A 4 litre water tank is carried to the sink by hand and must not slop over under its snap-on lid.

Requirements, measured from the tank's centre line:
- The tank's rim is 176 mm square outside, with 18 mm corners, and 3.2 mm wide.
- The closed lid stands 1.4 mm above the rim all round. It is 177.2 mm square.
- A collar under the lid, 168 mm square with 14 mm corners, reaches down inside the rim.
- The seal stays on the lid when the tank is opened.
- It meets clean or dirty water, and is squeezed for months on end.
- Two snap arms alone hold the lid down, so there is little force to squeeze the seal.
- 400,000 a year.

Two snap arms cannot press a solid rubber ring flat round 670 mm of rim, so I choose closed-cell foam, which yields easily and does not soak up water. A 2 mm sheet squeezed to the 1.4 mm gap gives up 30% of its thickness, which also takes up some unevenness of a moulded rim.

The frame is 176.6 mm square outside and 168.4 mm inside, so its band is 4.1 mm wide. It covers the 3.2 mm rim with 0.3 mm to spare outside and 0.6 mm inside. The inner edge clears the lid's collar by 0.2 mm a side, so the collar centres the seal while it is glued to the lid. A flat frame of one thickness needs no mould: a steel-rule die cuts both outlines in one stroke.

The model, in CadQuery:

```python
"""Tank seal."""

import cadquery as cq

TANK_SIDE = 176
TANK_WALL = 3.2

TANK_SEAL = (2, 1.4)
TANK_CORNER, TANK_SEAL_EDGES = 18, (-0.3, TANK_WALL + 0.6)


def tank_block(inward, high):
    side = TANK_SIDE - 2 * inward
    return (
        cq.Workplane("XY")
        .rect(side, side)
        .extrude(high)
        .edges("|Z")
        .fillet(TANK_CORNER - inward)
    )


result = tank_block(TANK_SEAL_EDGES[0], TANK_SEAL[0]).cut(
    tank_block(TANK_SEAL_EDGES[1], TANK_SEAL[0])
)
```
